The operator watches spinning wafers through this disc, which also carries the door's seal. 150 a year. Depths run from the back of the door's ring, against which it lies.

- Ring: bore 250, with eight M5 screws on a 330 circle, the first at 0°, that reach 10 deep.
- A matt cone, 257 across and 5.85 thick, lies between ring and disc.
- Seal: 8 wide, seated on 364, centred at depth 12. Its 4.3 mm stem, a tight fit in a 4 mm hole, points inward at 215°, and an M5 elbow, 9 long, feeds it at radius 170.
- Bowl's mouth: bore 384, face at depth 5. The door swings on an axis 205.5 left of centre, 7 ahead of the datum.
- Inside: deionised water, warm nitrogen up to 90 °C at the bowl's wall, and chips if a wafer breaks.

Seeing in, holding a seal and stopping chips are all done by one disc of cast acrylic, 19 thick, milled and then polished.

The diameter is 378, 3 mm less than the bore all round. As the door swings, the inner edge opposite the hinge moves out to 189.6 from the centre before it leaves the bore, so 2.4 of the bore's 192 remain. A thicker disc would come closer. That edge also has a 1 mm chamfer.

The seal's groove is 8 wide and 7 deep, with its floor at 364. It leaves 3 mm of rim behind and 8 in front. A 4 mm hole runs from the groove to the elbow's thread and takes the seal's stem.

A recess of 257.6, 6 deep, takes the cone and leaves a 13 mm pane. Nine M5 threads are 12 deep and stay blind, so the wet face has no holes. How the disc stands up to a chip, and to the heat near the bowl's wall, is to be tested.

CAD program (build123d, mm):

```python
"""Door window."""

from math import cos, radians, sin, tan
from build123d import *

Z = Vector(0, 0, 1)
CUT = Mode.SUBTRACT
PITCH = {3: 0.5, 4: 0.7, 5: 0.8, 6: 1, 8: 1.25, 10: 1.5}
BSP_1_8, BSP_3_8, BSP_3_4 = 9.7, 16.7, 26.4  # pipe threads at their major diameters; this part has none
PITCH.update({BSP_1_8: 0.907, BSP_3_8: 1.337, BSP_3_4: 1.814})
CORE_HOLE = {**{d: round(d - pitch, 1) for d, pitch in PITCH.items()}, BSP_1_8: 8.6, BSP_3_8: 15, BSP_3_4: 24.25}


def polar(radius, angle, about=(0, 0)):
    return (about[0] + radius * cos(radians(angle)), about[1] + radius * sin(radians(angle)))


def circle_of(count, diameter, start=0):
    return [polar(diameter / 2, start + 360 * k / count) for k in range(count)]


def at(point, way=Z, across=None):
    """A place whose z runs along way."""
    return Plane(origin=point, z_dir=way, x_dir=across).location


RING_BACK = 5
DOOR_SCREWS = circle_of(8, 330)
DOOR_TAP = 12
WINDOW_D = 378
WINDOW_T = 19
BEZEL_D = 257
BEZEL_T = 6
BEZEL_SEAT = BEZEL_D + 0.6
CHANNEL_D, CHANNEL_W, CHANNEL_Z = 364, 8, -7
SEAL_STEM = (4, 8)
FEED_R = 170
FEED_ANGLE = 215


def outline(corners, plane=Plane.XY):
    """A sketch through corners (x, y), (x, y, radius) or (x, y, -chamfer)."""
    with BuildSketch(plane) as sketch:
        Polygon(*[c[:2] for c in corners], align=None)
        for x, y, size in (c for c in corners if len(c) == 3):
            corner = sketch.vertices().sort_by_distance((x, y, 0))[0]
            if size > 0:
                fillet(corner, size)
            else:
                chamfer(corner, -size)
    return sketch.sketch


def span(size, middle=0):
    return (middle - size / 2, middle + size / 2)


def turned(profile, mode=Mode.ADD):
    """Revolves corners (diameter, z) about z."""
    revolve(outline([(c[0] / 2, *c[1:]) for c in profile], Plane.XZ), Axis.Z, mode=mode)


def holes(places, d, depth, way=Z):
    with Locations(*[at(p, way) for p in places]):
        Cylinder(d / 2, depth, align=(Align.CENTER, Align.CENTER, Align.MIN), mode=CUT)


def sink(places, d, way=Z, angle=90):
    with Locations(*[at(p, way) for p in places]):
        Cone(d / 2, 0, d / 2 / tan(radians(angle / 2)), align=(Align.CENTER, Align.CENTER, Align.MIN), mode=CUT)


def drill(places, d, depth, way=Z):
    """Blind holes that end in the drill's point."""
    holes(places, d, depth, way)
    sink([Vector(p) + way * depth for p in places], d, way, 118)


def tap(places, d, depth, way=Z):
    """Blind threads, drilled three pitches deeper."""
    holes(places, d, depth, way)
    drill(places, CORE_HOLE[d], depth + 3 * PITCH[d], way)


def level(places, z):
    return [(*p[:2], z) for p in places]


middle = CHANNEL_Z - RING_BACK
low, high = span(CHANNEL_W, middle)
with BuildPart() as part:
    turned([(0, -WINDOW_T), (WINDOW_D - 2, -WINDOW_T), (WINDOW_D, 1 - WINDOW_T), (WINDOW_D, low), (CHANNEL_D, low), (CHANNEL_D, high), (WINDOW_D, high),
            (WINDOW_D, 0), (BEZEL_SEAT, 0), (BEZEL_SEAT, -BEZEL_T), (0, -BEZEL_T)])
    tap(level([*DOOR_SCREWS, polar(FEED_R, FEED_ANGLE)], 0), 5, DOOR_TAP, -Z)
    holes([(*polar(FEED_R, FEED_ANGLE), middle)], SEAL_STEM[0], 15, Vector(polar(1, FEED_ANGLE)))

result = part.part
```
